A wiring harness rises through a 116 mm opening in the middle of a robot's turntable and turns aside there, and this part keeps dust and splashes (IP54) out of that opening. Measured from the turntable's axis and the floor of the well round the opening, the well reaches 66 mm to the front and to each side and is open to the rear, with M4 threads at (±53, ±53) mm and a seal 0.8 mm thick when squeezed; the harness, 13 mm thick, peaks 26 mm above the floor, 8 mm ahead of the axis. The robot's upper arm swings over it, and at its lowest its back runs in a nearly straight line from 4.8 mm above the floor, 64 mm behind the axis, to 44 mm high, 22 mm ahead of it, and 67 mm high, 76 mm ahead; the back is rounded along both edges, and over the rear screws lies at least 3 mm higher than this line; 400 are needed a year.

The swinging arm leaves a wedge of room, so the lid is a wedge. It is hollow and all its sides slope, which suits a sand casting in A356 over a core; 400 a year would not repay a die.

The rim is 128 mm square, 2 mm clear of the well's walls. At the rear its edge is only 3 mm high. With the seal that makes 3.8 mm, 1 mm under the arm. From there the roof climbs to a ridge 16 by 88 mm, 51 mm above the well's floor, near the front. Over the harness the inside of the roof leaves about 3 mm.

The sloping roof is 4 to 6 mm thick. Solid corners carry the screws on seats 4.2 mm above the rim, in pockets that run out at the corners. At the rear the 4 mm heads of M4 cap screws end 9 mm above the well's floor, at least 2 mm under the arm's rounded edges. The rim is milled flat for the seal.

The model, in CadQuery:

```python
"""Turntable lid, drawn in place: x points forward from the turntable's axis and z up, and the well's floor lies at z = 256."""

import math
import cadquery as cq

DRAFT = 2
COVER_WALL = 4
SEAM = 0.8
CLEAR = 4.5
WELL = 256
HALF = 64
BROW = (44, 60, -44, 44)
TOP = 307
SCREWS = [(x, y) for x in (-53, 53) for y in (-53, 53)]
EDGE = 3  # height of the rear edge, which stays under the arm's back at its lowest

rim = WELL + SEAM
seat_at = WELL + 5


def oblong(z, u0, u1, v0, v1, r, grow=0):
    """A rounded rectangle at height z, grown outward on all sides."""
    u0, u1, v0, v1, r = u0 - grow, u1 + grow, v0 - grow, v1 + grow, r + grow
    m = r * (1 - math.sqrt(0.5))
    return (
        cq.Workplane("XY", origin=(0, 0, z))
        .moveTo(u0, v0 + r)
        .threePointArc((u0 + m, v0 + m), (u0 + r, v0))
        .lineTo(u1 - r, v0)
        .threePointArc((u1 - m, v0 + m), (u1, v0 + r))
        .lineTo(u1, v1 - r)
        .threePointArc((u1 - m, v1 - m), (u1 - r, v1))
        .lineTo(u0 + r, v1)
        .threePointArc((u0 + m, v1 - m), (u0, v1 - r))
        .close()
        .val()
    )


def hood(k):
    """The lid's outer shape, drawn in by k."""
    sections = [
        oblong(rim, -HALF, HALF, -HALF, HALF, 12, -k),
        oblong(rim + EDGE - 0.5 * k, -HALF, HALF, -HALF, HALF, 12, -0.3 - k),
        oblong(TOP - 1.2 * k, *BROW, 7, -0.8 * k),
    ]
    return cq.Workplane(obj=cq.Solid.makeLoft(sections, True))


# Round cast bosses, 26 across at the rim and wider toward the root
high = TOP - (rim - 1)
boss = cq.Solid.makeCone(13, 13 + high * math.tan(math.radians(DRAFT)), high)
bosses = (
    cq.Workplane("XY", origin=(0, 0, rim - 1))
    .pushPoints(SCREWS)
    .eachpoint(lambda loc: boss.moved(loc))
)
room = hood(COVER_WALL + 0.5).cut(bosses)

# Screw seats, open to the lid's corners
side = 0.3 * 53 + 2 * 6.4
screw_seats = (
    cq.Workplane("XY", origin=(0, 0, seat_at))
    .pushPoints([(1.15 * x, 1.15 * y) for x, y in SCREWS])
    .rect(side, side)
    .extrude(TOP - WELL)
    .edges("|Z")
    .fillet(6.5)
)

screws = (
    cq.Workplane("XY", origin=(0, 0, rim))
    .pushPoints(SCREWS)
    .circle(CLEAR / 2)
    .extrude(seat_at - rim + 1)
)

result = hood(0).cut(room).cut(screw_seats).cut(screws)
```
